Behind the touchscreen, the top of a robot's mast is open at the back. Close it, and let the robot speak through it: two loudspeakers belong here.

Heights are above the floor. The space runs from the handle plate at 1,138 mm to the mast's top at 1,312. The opening is 72 mm wide, between lips 11.5 mm wide that can be tapped, in a recess 95 mm across and 1.9 mm deep. The lips' face is the datum for depth.

Each speaker is 28 x 70 mm and 20 mm deep. Its fixing flange has two holes 80 mm apart and lies 3 mm behind its front. Its plug stands 3.4 mm out of its back. Cables fill the mast, so speakers and plugs may reach at most 20 mm inside the datum; outside it there are 20 mm. The cones need some air in front of them.

Fingers must not reach the cones. 2,000 a year, indoors.

The speakers don't fit behind a flat cover, so it bulges: an arched housing 68 mm wide, 144 high and 14 deep stands on a plate of 94 x 173 mm. Such a shape, with posts and slots, is moulded in PC-ABS with 2.5 mm walls.

Inside, four posts with pilot holes carry the speakers side by side, 31 mm apart. They hold the flanges 3.5 mm outside the lips' face. The speakers then reach 13.5 mm into the mast, about 17 with their plugs, and 5 mm of air stays in front of them.

Each speaker sounds through nine slots of 18 x 2.4 mm, about 380 mm² in all. The slots are too narrow for a finger.

If the 5 mm gap between the speakers' rims and the cover is left open, air passes round the speakers' edges from the front of the cones to the back, and much of the voice's lower range cancels out. So a self-adhesive pad of soft closed-cell foam is stuck inside the cover between the posts, before the speakers go in. It is 59 x 72 mm and 6 thick, with a window of 24 x 66 mm, its corners rounded to 11 mm, in front of each cone. The speakers' rims squeeze it to 5 mm and so seal the gap.

Slots, posts and holes all point along the mould's pull, so it needs no slides. Four M4 screws near the plate's corners go into the lips. The plate stands 0.6 mm out of the recess.

CAD program (build123d, mm):

```python
"""Head back."""

import math
from build123d import *

SIDES = (1, -1)
UP = (0, 0, 1)
DOWN = (0, 0, -1)
CLEAR = {3: 3.4, 4: 4.5, 5: 5.5, 6: 6.6, 8: 9}
MAST_TOP = 1312
BACK_W = 94
BACK_SCREW_X = 41.5
HANDLE_Z = 1108
HANDLE_PLATE_H = 60
HEAD_SCREW_Z = (1152, 1298)
SPEAKER_Z = 1204
SPEAKER_X = 15.5
SPEAKER_HOLES = 80
HUMP_W, HUMP_Z, HUMP_DEEP = 68, (1146, 1290), 14  # on the head's back


def tan(degrees):
    return math.tan(math.radians(degrees))


def grid(size, at=(0, 0)):
    """The four corners of a hole pattern."""
    return [(at[0] + s * size[0] / 2, at[1] + t * size[1] / 2) for s in SIDES for t in SIDES]


def oblong(w, h, r=0.0, at=(0, 0)):
    with BuildSketch() as outline:
        with Locations(at):
            RectangleRounded(w, h, r) if r else Rectangle(w, h)
    return outline.sketch


def disc(d, at=(0, 0)):
    with BuildSketch() as outline:
        with Locations(at):
            Circle(d / 2)
    return outline.sketch


def prism(outline, start, end, draft=0.0, bevel=0.0, plane=Plane.XY):
    """The outline drawn from start to end along the plane's normal, narrowing by draft; bevel cuts the far edge."""
    with BuildPart() as solid:
        face = outline.faces()[0].moved(Location((0, 0, start)))
        extrude(face if end > start else -face, amount=abs(end - start), dir=(0, 0, 1 if end > start else -1), taper=draft)
        if bevel:
            chamfer(solid.edges().group_by(Axis.Z)[-1 if end > start else 0], bevel)
    return solid.part.moved(plane.location)


def cone(at, d, start, end, draft, plane=Plane.XY):
    """A round boss or cored hole of diameter d at start."""
    far = d / 2 - abs(end - start) * tan(draft)
    base = Plane(origin=(*at, start), z_dir=UP if end > start else DOWN)
    return Solid.make_cone(d / 2, far, abs(end - start), base).moved(plane.location)


HEAD_LOW = HANDLE_Z + HANDLE_PLATE_H / 2 + 0.5
HEAD_WALL, SPEAKER_POST = 2.5, 4.5


def hump(inset):
    """The arched speaker housing on the head's back; x across, y up from the floor, z out from the mast's lips."""
    w, tall = HUMP_W - 2 * inset, HUMP_Z[1] - HUMP_Z[0] - 2 * inset
    with BuildSketch() as outline:
        add(oblong(w, tall, at=(0, sum(HUMP_Z) / 2)))
        fillet(outline.vertices().group_by(Axis.Y)[-1], w / 2 - 2)
        fillet(outline.vertices().group_by(Axis.Y)[0], 8 - inset)
    return prism(outline.sketch, 0, HUMP_DEEP - inset, 5, 2 - 0.6 * inset)


SPEAKER_SCREWS = grid((2 * SPEAKER_X, SPEAKER_HOLES), (0, SPEAKER_Z))

with BuildPart() as cover:
    add(prism(oblong(BACK_W, MAST_TOP - 0.3 - HEAD_LOW, 2, (0, (MAST_TOP - 0.3 + HEAD_LOW) / 2)), 0, HEAD_WALL))
    add(hump(0))
    add(hump(HEAD_WALL), mode=Mode.SUBTRACT)
    add([cone(at, 6.5, HUMP_DEEP - 1.5, SPEAKER_POST - 1, 2) for at in SPEAKER_SCREWS])  # between them a foam pad, 6 thick, seals the 5 mm before the speakers' rims
    add([cone(at, 2.4, SPEAKER_POST - 1, HUMP_DEEP - 2, 0.5) for at in SPEAKER_SCREWS], mode=Mode.SUBTRACT)
    with BuildSketch(Plane.XY.offset(HUMP_DEEP)):  # sound slots
        with Locations((SPEAKER_X, SPEAKER_Z), (-SPEAKER_X, SPEAKER_Z)):
            with GridLocations(0, 7, 1, 9):
                SlotOverall(18, 2.4)
    extrude(amount=-HEAD_WALL, mode=Mode.SUBTRACT)
    add([prism(disc(CLEAR[4], (s * BACK_SCREW_X, z)), 0, HEAD_WALL) for s in SIDES for z in HEAD_SCREW_Z], mode=Mode.SUBTRACT)

result = cover.part
```
